A hub motor for an indoor robot needs its inboard side shut against dust and mop water. The cover turns with the motor's can, at up to 320 rpm, round a fixed neck.

From the can's inboard face, going in:

- The can's bore is 126.5 mm for 6.5 mm, then steps down. The magnet ring starts at 7 mm. Outside the bore the can is 134 mm across. Four countersunk holes for M3 screws go radially through this wall, 90° apart and 3.7 mm in.
- The fixed windings start at 4.5 mm, between 97 and 114 mm diameter.
- A fixed flange, 95 mm across, starts at 6 mm.
- The neck is 55 mm across. A bought lip seal, 55 × 70 × 4 mm, runs on it and presses into your part.

Nothing may stand out past the can's inboard face. It carries no drive torque, only the seal's drag. It must come off for repair. Yearly need: 200.

The cover has to hold a seal true to a turning can, so seal seat and outer spigot are turned in 6061, the kind of work a lathe does to a few hundredths.

The spigot is 0.16 mm smaller than the can's bore. That gap takes sealant, which shuts the joint and still lets go for repair. The rim is 6.5 mm deep and ends at the bore's step, 0.5 mm short of the magnets. Four radial M3 threads in it take screws from outside the can, so no head stands on the face.

Between 76 and 116 mm diameter the cover is only 2 mm thick, which leaves 2.5 mm to the windings. Round the neck it grows to 5 mm: a 70 mm seat, 4 mm deep, for the seal, and a 1 mm lip behind that stops it. This ring ends 1 mm before the fixed flange. An anodised skin protects it from mop water.

The part in CadQuery (millimetres):

```python
"""Motor cover. Its spigot is set in sealant. The can's inboard face is at z = 262, and +z goes into the can."""

import cadquery as cq

SEALANT = 0.16

SEAL_D = 70
ROTOR_START = 262
MOTOR_COVER_D, MOTOR_COVER_END, MOTOR_COVER_POCKET, WHEEL_SEAL_END = 126.5, 268.5, (76, 116, 264), ROTOR_START + 4
MOTOR_SCREW_Z, MOTOR_SCREW_ANGLES = 265.7, range(45, 360, 90)
RIM_D = 134
MOTOR_COVER_SECTION = [
    (SEAL_D / 2, ROTOR_START),
    ((MOTOR_COVER_D - SEALANT) / 2, ROTOR_START),
    ((MOTOR_COVER_D - SEALANT) / 2, MOTOR_COVER_END),
    (MOTOR_COVER_POCKET[1] / 2, MOTOR_COVER_END),
    (MOTOR_COVER_POCKET[1] / 2, MOTOR_COVER_POCKET[2]),
    (MOTOR_COVER_POCKET[0] / 2, MOTOR_COVER_POCKET[2]),
    (MOTOR_COVER_POCKET[0] / 2, WHEEL_SEAL_END + 1),
    (SEAL_D / 2 - 3, WHEEL_SEAL_END + 1),
    (SEAL_D / 2 - 3, WHEEL_SEAL_END),
    (SEAL_D / 2, WHEEL_SEAL_END),
]

cover = (
    cq.Workplane("XZ")
    .polyline(MOTOR_COVER_SECTION)
    .close()
    .revolve(360, (0, 0, 0), (0, 1, 0))
    .edges("<Z or >Z")
    .chamfer(0.3)
    .edges("%CIRCLE")
    .edges(cq.selectors.RadiusNthSelector(0))
    .chamfer(0.3)
)

motor_screw = cq.Workplane("YZ", origin=(RIM_D / 2 - 0.1, 0, MOTOR_SCREW_Z)).circle(3 / 2).extrude(-10)
for angle in MOTOR_SCREW_ANGLES:
    cover = cover.cut(motor_screw.rotate((0, 0, 0), (0, 0, 1), angle))

result = cover
```
